- With a breaker racked out, its charged closing springs must not be let go. A pivoted prop holds them, and this part keeps the prop from swinging.
- Datum: the racking shaft's axis; sizes are forward and up from it.
- A 6 mm crank pin, 33 mm from the axis, drives the part. It stands 110° up from forward when racked out, 80° in test and 40° when connected.
- A fixed 8 mm stud at (130, 57) guides it.
- The prop's toe has its front face at 156 and its lower end at 93. The close button swings it forward.
- In test the part must stand at least 17 mm farther forward.
- The front plate's lower edge, at (181, 113), must be passed underneath.
- There is 3.4 mm of width on the stud.
- Allow 100 N on the button, 33 mm above the prop's pivot: 100 x 33 / 56 = 59 N at the toe.
- 1,000 a year.

The crank pin already moves forward as the breaker is racked in, so a flat bar can carry a hook away from the prop with no spring or extra lever. All its work lies in one plane, so it is laser-cut from 3 mm S235 and zinc-plated, with no bends.

- **Hook:** racked out, it stands 0.5 mm before the toe and overlaps it by 8 mm, so the prop can hardly start to move. Hook and arm are 9 mm wide. The 59 N acts 40 mm above the arm's middle, which bends it to 59 x 40 / 40.5 = 58 MPa.
- **Travel:** the pin goes forward 33 x (cos 80° - cos 110°) = 17 mm by the test position, and the hook with it.
- **Slot:** 8.2 mm wide for the stud, with 40 mm between its end centres. The bar slides about 34 mm along the stud by the connected position, so it never runs out of slot. The bar widens to 16 mm there, which leaves 3.9 mm on each side.
- **Height:** when connected the bar tilts about 5° and its hook rises, but still passes nearly 6 mm under the front plate.

The model, in CadQuery:

```python
"""Blocking bar. Racked out, its hook stands before the prop's toe: a breaker that is off its rails can't let its springs go. By the test position it has moved clear.

Drawn as it stands racked out, with y forward and z up. The racking shaft's axis is at y = 222, z = 87, not at the origin."""

import math
import cadquery as cq

SHEET = 3
PROP = (360, 240)
PROP_FRONT = 18
RACK = (222, 87)
BAR_CRANK, BAR_STUD, BAR_TRAVEL, BAR_HOOK_Z = (33, 110), (352, 144), 39, 188
BAR_WIDTH, BEND_RADIUS = 9, 4


def polar(centre, radius, angle):
    return centre[0] + radius * math.cos(math.radians(angle)), centre[1] + radius * math.sin(math.radians(angle))


def corner_edges(*corners):
    """Selects the edges along x at the corners (y, z)."""
    first, second = [cq.selectors.NearestToPointSelector((SHEET / 2, *c)) for c in corners]
    return first + second


BAR_PIN = polar(RACK, *BAR_CRANK)

(y, z), face = BAR_STUD, PROP[0] + PROP_FRONT + 0.5
half = BAR_WIDTH / 2

# The bar rises from its pin, runs level past the stud and turns up into the hook
knee = BAR_PIN[0] + 22
way = math.degrees(math.atan2(z - BAR_PIN[1], knee - BAR_PIN[0]))
shift = half * math.tan(math.radians(way / 2))
knee_top, knee_bottom = (knee - shift, z + half), (knee + shift, z - half)
hook_inside, hook_outside = (face, z + half), (face + BAR_WIDTH, z - half)

bar = (
    cq.Workplane("YZ")
    .polyline([
        polar(BAR_PIN, half, way - 90),
        knee_bottom,
        hook_outside,
        (face + BAR_WIDTH, BAR_HOOK_Z),
        (face, BAR_HOOK_Z),
        hook_inside,
        knee_top,
        polar(BAR_PIN, half, way + 90),
    ])
    .close()
    .extrude(SHEET)
)
bar = bar.edges("|X").edges(corner_edges(knee_bottom, hook_inside)).fillet(BEND_RADIUS)
bar = bar.edges("|X").edges(corner_edges(knee_top, hook_outside)).fillet(BEND_RADIUS + BAR_WIDTH)

# Pin eye, and the slot that rides on the stud
slot_length = BAR_TRAVEL + 1
slot_centre = (y + 1 - slot_length / 2, z)
pin_plane = cq.Workplane("YZ").center(*BAR_PIN)
slot_plane = cq.Workplane("YZ").center(*slot_centre)

result = (
    bar
    .union(pin_plane.circle(14 / 2).extrude(SHEET))
    .union(slot_plane.slot2D(slot_length + 16, 16).extrude(SHEET))
    .cut(pin_plane.circle(6.2 / 2).extrude(SHEET))
    .cut(slot_plane.slot2D(slot_length + 8.2, 8.2).extrude(SHEET))
)
```
